Three service openings in a field cart's body are closed by flat screwed covers, and each needs a seal.

Requirements, measured from the centre of the opening:
- Opening 152 mm wide and 170 high, in flat painted sheet.
- The cover's flat face is 200 x 200 mm.
- Six M5 screws at 88 mm to each side, at heights -75, 0 and +75. Each passes through a metal spacer 8 mm across that holds the cover 2 mm off the sheet.
- Keep out rain and splashed mud to IP54, outdoors, through repeated opening.
- The spacers should stay with the seal when the cover comes off.
- 60 a year, with no money for a cutting die.

The spacers fix the gap at 2 mm, so the seal's free thickness sets its squeeze. I take 3 mm closed-cell EPDM foam, which is pressed by a third. Closed cells don't soak up water, and EPDM stands weather.

The outline follows the cover, 200 x 200 mm, and the window follows the opening. That leaves 24 mm at the sides, where the screws are, and 15 mm above and below. Each screw hole has 8 mm of foam on either side of it.

The holes are 7.8 mm for 8 mm spacers, so the foam grips them and they don't drop into the machine. It is cut flat by laser, in one piece without joints.

CAD program (CadQuery, mm):

```python
"""Hatch gasket."""

import cadquery as cq

GASKET_T = 3
SPACER_D = 8
HATCH_W = 152
HATCH_H = 170
HATCH_RIM = 24
HATCH_SILL = 15
HATCH_SPOTS = tuple((s * (HATCH_W + HATCH_RIM) / 2, v) for s in (-1, 1) for v in (-75, 0, 75))

HATCH_SIZE, SPACER_HOLE = (HATCH_W + 2 * HATCH_RIM, HATCH_H + 2 * HATCH_SILL), SPACER_D - 0.2

window = cq.Workplane("XY").rect(HATCH_W, HATCH_H).extrude(GASKET_T).edges("|Z").fillet(4)

result = (
    cq.Workplane("XY")
    .rect(*HATCH_SIZE)
    .extrude(GASKET_T)
    .edges("|Z")
    .fillet(4)
    .cut(window)
    .faces(">Z")
    .workplane(origin=(0, 0, GASKET_T))
    .pushPoints(HATCH_SPOTS)
    .hole(SPACER_HOLE)
)
```
